A toothed belt on each side pulls the AGV's transfer carriage. The belt's flat back runs 17.75 mm below the carriage plate. We need the piece between the two, against which the belt is clamped.

From its centre: the clamp plate below the belt is 36 mm across and 80 mm along the belt, with M4 threads at ±13 and ±25 mm. The carriage plate above has 4.5 mm holes in the same places. The belt is 16 mm wide, and both of its ends meet in this clamp.

One belt may have to pass on the drive's whole peak of 280 N. Washer water drips on it. Make 120 a year.

Two flat, parallel faces 17.75 mm apart are what matters. A wrong height would bend the belt out of its line at every pass. So the block is milled from aluminium 6061-T6 and anodised against the detergent.

It covers the clamp plate fully, 36 × 80 mm, so that both belt ends are pressed along their whole grip. The corners are rounded by 3 mm.

Four plain 4.5 mm holes at ±13 and ±25 mm let screws pass from the carriage into the clamp plate, so one set of screws holds the whole stack. The belt pulls 17.75 mm below the carriage: 280 N makes 5 N m. Over the 50 mm between the screw rows that is 100 N for a pair of M4 screws, which is little.

CAD program (CadQuery, mm):

```python
"""Belt block."""

import cadquery as cq

SHAFT_Z = 698
BELT_T = 1.2
PULLEY_D = 50.1
BELT_TOP = SHAFT_Z + PULLEY_D / 2 + BELT_T
CLAMP = (36, 80)
CLAMP_SCREW = (13, 25)
CARRIAGE_Z = 742
CLEAR = {3: 3.4, 4: 4.5, 5: 5.5, 6: 6.6, 8: 9, 12: 13.5}


def make_belt_block():
    return (
        cq.Workplane("XY")
        .rect(*CLAMP)
        .extrude(BELT_TOP - CARRIAGE_Z)
        .edges("|Z")
        .fillet(3)
        .faces(">Z")
        .workplane(origin=(0, 0, 0))
        .rarray(2 * CLAMP_SCREW[0], 2 * CLAMP_SCREW[1], 2, 2)
        .hole(CLEAR[4])
    )


result = make_belt_block()
```
